A terminal box has a cast lid held by only two screws, in opposite corners. We need the gasket between them, good for water jets, at 1,500 a year.

Positions are in the plane of the joint, from the middle of the box. The lid's rim is about 102 x 100 mm, centred at (−1.6, 0). Round each screw the lid stands on a pad of 7 mm radius, at (−48.9, 46.5) and (45.7, −46.5); elsewhere it leaves a gap of 1.3 mm. In the other two corners a peg of 6 mm diameter reaches from the lid down into the box, at (−43.6, −41.5) and (39.6, 42), and the gasket must pass outside it. Below, the box offers walls 4.5 mm thick or more, and round each pad's centre a post of 11.5 mm radius.

The screw holes are not sealed, so water must be stopped inside them. The two corners without screws must not be pushed open. The gasket stays with the lid when it is taken off.

With no screw in two corners, only the lid's stiffness presses there. Solid rubber would lift them, so this is closed-cell silicone sponge. It is 2 mm thick and squeezed to the 1.3 mm gap, 35 percent.

The ring is 101.4 x 99.4 mm outside and 4.5 mm wide along the sides, to match the box's walls. At each screw the outline is notched to a radius of 7.4 mm round the pad's centre. It clears the pad by 0.4 mm and passes inside it, so the screw hole stays on the wet side. The opening has 24 mm corners there, which keep material on the post behind the notch. The two plain corners have 3 mm radii, and the opening clears the pegs there by 0.2 mm or more.

The shape is flat and soft, so a steel-rule die cuts it in one piece with no joints. An adhesive back holds it to the lid.

CAD program (CadQuery, mm):

```python
"""Lid gasket."""

from math import copysign, cos, radians
import cadquery as cq

BOX = 100
JOINT_SLOPE = 18
GASKET_T = 2
LID_TO_X = 47
LID_SCREWS = [(-44.5, 44.5), (41.5, -44.5)]
SCALLOP_OUT = 2
SCALLOPS = [(x + copysign(SCALLOP_OUT, x), y + copysign(SCALLOP_OUT, y)) for x, y in LID_SCREWS]
LID_GASKET, LID_GASKET_W, LID_GASKET_CORNER, LID_GASKET_POST, LID_GASKET_NOTCH = (96.4, 99.4), 4.5, 3, 24, 7.4


def grid(size, centre=(0, 0)):
    return [(centre[0] + i * size[0] / 2, centre[1] + j * size[1] / 2) for i, j in ((1, 1), (-1, 1), (-1, -1), (1, -1))]


def rounded_polygon(points):
    """A plate, as thick as the gasket, from (x, y, radius of the corner) points."""
    plate = cq.Workplane("XY").polyline([point[:2] for point in points]).close().extrude(GASKET_T)
    for x, y, radius in points:
        plate = plate.edges(cq.selectors.NearestToPointSelector((x, y, GASKET_T / 2))).fillet(radius)
    return plate


def on_slope(x):
    return x / cos(radians(JOINT_SLOPE))


LID_PADS = [(on_slope(x), y) for x, y in SCALLOPS]
LID_GASKET_SIZE = (on_slope(LID_GASKET[0]), LID_GASKET[1])
LID_GASKET_CENTRE = (on_slope(LID_TO_X - BOX / 2) / 2, 0)
LID_GASKET_OPENING = [(*at, radius) for at, radius in zip(grid([side - 2 * LID_GASKET_W for side in LID_GASKET_SIZE], LID_GASKET_CENTRE),
                                                          2 * (LID_GASKET_CORNER, LID_GASKET_POST))]


def lid_gasket_outline():
    """Two plain corners, and two that are notched to pass inside the lid's pads."""
    edge = grid(LID_GASKET_SIZE, LID_GASKET_CENTRE)
    points = []
    for plain, (x, y), pad in zip(edge[::2], edge[1::2], LID_PADS):
        inner_x, inner_y = (v - copysign(LID_GASKET_NOTCH, v) for v in pad)
        points += [(*plain, LID_GASKET_CORNER), (inner_x, y, 1), (inner_x, inner_y, LID_GASKET_NOTCH), (x, inner_y, 1)]
    return points


gasket = rounded_polygon(lid_gasket_outline()).cut(rounded_polygon(LID_GASKET_OPENING))

result = gasket
```
